On a screwing fixture a small air cylinder pushes the housing back against a stop finger. This piece carries the finger, and a sensor that sees whether a housing is there.

Datum: a point on the fixture plate's top, 36 mm behind the housing's rear face; x across, y to the rear.
- Finger: a steel plate 6 mm thick with two slots at x = ±8 for M5 screws. Its underside must lie 72 mm up.
- The push on the finger is 34 N, rearward.
- Sensor: 12 mm wide, 27 mm long, 7 mm thick, range 25 mm. It stands upright facing the housing, with its upper end 68 mm up and its M3 hole 16 mm below that.
- A nest for the housing, 35 mm high, ends at y = -16.
- The fixture plate is 10 mm thick and can be drilled; it ends at y = 24.
- Two a machine, 400 a year.

A solid block is the simplest thing that is stiff enough: 30 x 24 mm and 72 mm high, milled from 6061-T6 and anodised.

The 34 N acts about 75 mm up. The moment of 2.6 N m gives under 1 MPa at the foot, and the top moves about 0.002 mm. So the section is set by what it holds: 30 mm takes two M5 threads side by side, and the 24 mm depth gives the foot a 12 mm lever against tipping. Each of the two screws below then carries about 106 N.

- Foot and top each have two M5 threads at x = ±8, 12 mm deep. Screws from under the fixture plate leave its top free.
- The front face, at y = -12, clears the nest by 4 mm. An M3 thread 52 mm up holds the sensor. Its face then stands 17 mm from the housing, within its 25 mm range, and its lower end stays above the nest.

The model, in CadQuery:

```python
"""Stop tower."""

import cadquery as cq

PITCH = {3: 0.5, 4: 0.7, 5: 0.8, 6: 1, 8: 1.25, 16: 2}
SENSOR_HOLE = 16
TOWER = (30, 24, 72)
TOWER_SCREWS = 8
PART_SENSOR_Z = 68


def tap(body, face, origin, points, size, depth):
    """Blind threads; the tap drill goes three pitches further."""
    for d, deep in ((size, depth), (size - PITCH[size], depth + 3 * PITCH[size])):
        body = body.faces(face).workplane(origin=origin).pushPoints(points).hole(d, deep)
    return body


screws = [(-TOWER_SCREWS, 0), (TOWER_SCREWS, 0)]

part = cq.Workplane("XY").box(*TOWER, centered=(True, True, False))
part = tap(part, "<Z", (0, 0, 0), screws, 5, 12)
part = tap(part, ">Z", (0, 0, TOWER[2]), screws, 5, 12)
part = tap(part, "<Y", (0, -TOWER[1] / 2, PART_SENSOR_Z - SENSOR_HOLE), [(0, 0)], 3, 8)

result = part
```
